The two fixed outer rails of a lift mast have to be held together near their top. Datum: mast centreline, the rails' front faces, and the floor.

- Rails: 120 mm deep, backs 690 mm apart.
- A sensor housing hangs on your part's front, which must lie 82 mm ahead of the rails. It has M8 threads at ±100 mm, heights 1,685 and 1,765, and is screwed on from behind.
- Chain posts, 13 mm thick, stand against the inside of that front at ±230 mm. Each passes on up to 9.4 kN upward and 1.03 kN fore and aft.
- Clips for a hose and a cable: M6 at ±257 mm, height 1,730, inside.
- Lift cylinders with heads of 62 mm are lowered through at ±310 mm, 42 mm ahead of the rails.
- Free height: 1,580 to 1,798 mm.

Indoor truck; 200 a year.

Chains and cylinders need the space ahead of the rails, so a straight bar across their faces is out. The tie is a U that goes round outside: one strip of 7.94 mm S235, 130 mm high, laser-cut and bent twice. Its arms lap the rails' backs by 43 mm and are welded there.

The posts load it 115 mm from the rails. Taken as a beam with free ends, the fore-and-aft force bends it flatwise with 118 Nm / 1,366 mm³ = 87 MPa, and the upward pull edgewise with 48 MPa. The sum is 135 MPa, and about 158 at the housing's holes, which S235 bears.

The front's inner face is 74 mm ahead of the rails, which lets the cylinder heads pass with 1 mm to spare. The bends have a 15 mm inside radius and also stay clear of them. The housing's holes are plain 9 mm; the clips' holes are tapped, as there is no room for nuts outside.

The part in OpenSCAD (millimetres):

```openscad
// Upper tie. The rails' front faces lie at x = 572, and ahead of them is toward -x; y counts from the mast's centreline, z from the floor.

$fn = 96;
eps = 0.5;

T8 = 7.94;
SIDES = [-1, 1];
CLEAR_8 = 9;
OUTER_Y = 345;
TIE_X = 490;
TOP_TIE_Z = [1660, 1790];
TIE_END_X = 615;
TIE_BEND_R = 15;
TIE_CLIP_AT = [257, 1730];
TIE_CLIP_D = 6;
WEDGE_SCREWS = [for (s = SIDES, z = [1685, 1765]) [s * 100, z]];

// Holes through the tie's front wall, at each [y, z].
module drill(places, diameter, depth) {
    for (p = places)
        translate([TIE_X - eps, p[0], p[1]])
            rotate([0, 90, 0])
                cylinder(d = diameter, h = depth + 2 * eps);
}

// The section of the bent sheet, open toward +x.
module tie_section() {
    y = OUTER_Y + T8;
    inset = T8 + TIE_BEND_R;

    // The bends' centres lie on this rectangle's front corners.
    module core() {
        translate([TIE_X + inset, -y + inset])
            square([TIE_END_X - TIE_X, 2 * (y - inset)]);
    }

    difference() {
        offset(r = TIE_BEND_R + T8) core();
        offset(r = TIE_BEND_R) core();
        translate([TIE_END_X, -y - eps])
            square([TIE_END_X - TIE_X, 2 * (y + eps)]);
    }
}

module outer_tie(z0, z1) {
    translate([0, 0, z0])
        linear_extrude(height = z1 - z0)
            tie_section();
}

difference() {
    outer_tie(TOP_TIE_Z[0], TOP_TIE_Z[1]);
    drill(WEDGE_SCREWS, CLEAR_8, T8);
    drill([for (s = SIDES) [s * TIE_CLIP_AT[0], TIE_CLIP_AT[1]]], TIE_CLIP_D, T8);
}
```
